- A coloured marker that shows the operator which bore on a clamping plate is the work zero.
- It lies on the floor of that bore: 20 H7, 4.5 mm deep, with a 0.5 mm radius at the root.
- A probe with a 4 mm ball touches the ground wall above it. Leave at least 3 mm of depth open, and never bear on the wall.
- Sees coolant, chips and an air gun; carries no load.
- 1,500 a year, one per plate.

A plain disc does this: 6061 aluminium, turned and parted from bar, then anodised red for the colour and against coolant.

It is 1 mm thick, so 3.5 mm of bore stays open for the probe. At 19.8 mm across it has 0.1 mm of clearance all round and passes the ground wall freely. With no press fit to hold it, it is bonded to the floor with epoxy.

The lower edge has a 0.5 mm chamfer. A square edge would ride on the bore's root radius and the disc would not lie flat.

CAD program (build123d, mm):

```python
"""Centre plug."""

from build123d import *

ROOT = 0.5  # the bore's root radius; a chamfer of the same size clears it
DATUM_D = 20
PLUG_D, PLUG_H = DATUM_D - 0.2, 1  # passes the ground wall freely, and is bonded to the floor with epoxy
ON_END = (Align.CENTER, Align.CENTER, Align.MIN)

with BuildPart() as plug:
    Cylinder(PLUG_D / 2, PLUG_H, align=ON_END)
    chamfer(plug.edges().filter_by(GeomType.CIRCLE).sort_by(Axis.Z)[0], ROOT)

result = plug.part
```
